What joins the motor to the sensor head on our calibration arm? That's your part. It is welded between two aluminium flanges whose facing shoulders are 702 mm apart; their spigots will be turned to suit what you choose. The motor-end flange has M6 screws on a 94 mm circle in 11 mm seats, so stay inside 83 mm diameter, weld included. The head weighs 30 N and its centre is 791 mm from the motor-end shoulder. Under that weight it may droop 0.3 mm and tilt 0.03° at most. Someone may also lean on the head's far end, 857 mm out, with 50 N. The sensor reads magnetic fields, so nothing ferromagnetic. Leads are strapped along the outside. One a year, indoors, and we have no budget for special tooling.

Droop decides this part, and diameter is the cheapest way to cut it. The largest common tube that fits, with its weld, inside the screw seats is 3 inch, 76.2 mm, which leaves 3.4 mm all round for the weld.

With a 3.2 mm wall, I = 490,000 mm⁴. The head's 30 N then bends it FL³/3EI = 0.15 mm and tilts it 0.016°, half of what is allowed. A 2 inch tube of the same wall would be 3.6 times softer and droop over 0.5 mm.

Strength is no concern. Head, push and the tube's own weight make 72 N m at the root, or under 6 MPa.

Aluminium 6061-T6 is non-magnetic and welds to the flanges. The tube is stock, sawn square to 702 mm, with no holes. The round outside takes straps anywhere along it.

The model, in FreeCAD:

```python
"""Arm tube."""

import FreeCAD as App
import Part
from FreeCAD import Vector

TABLE_END = 138
TUBE_D, TUBE_WALL = 76.2, 3.2  # 3 x 1/8 inch
FLANGE_T = 12
ROOT_HUB = 4
REACH = 945  # from the face that the motor is mounted on to the head's centre
FORK_REAR = -77
TUBE_FROM, TUBE_TO = TABLE_END + FLANGE_T + ROOT_HUB, REACH + FORK_REAR - FLANGE_T
d = TUBE_D
bore = TUBE_D - 2 * TUBE_WALL
t = TUBE_TO - TUBE_FROM

ring = Part.makeCylinder(d / 2, t).cut(Part.makeCylinder(bore / 2, t))

result = ring
Part.show(result)
```
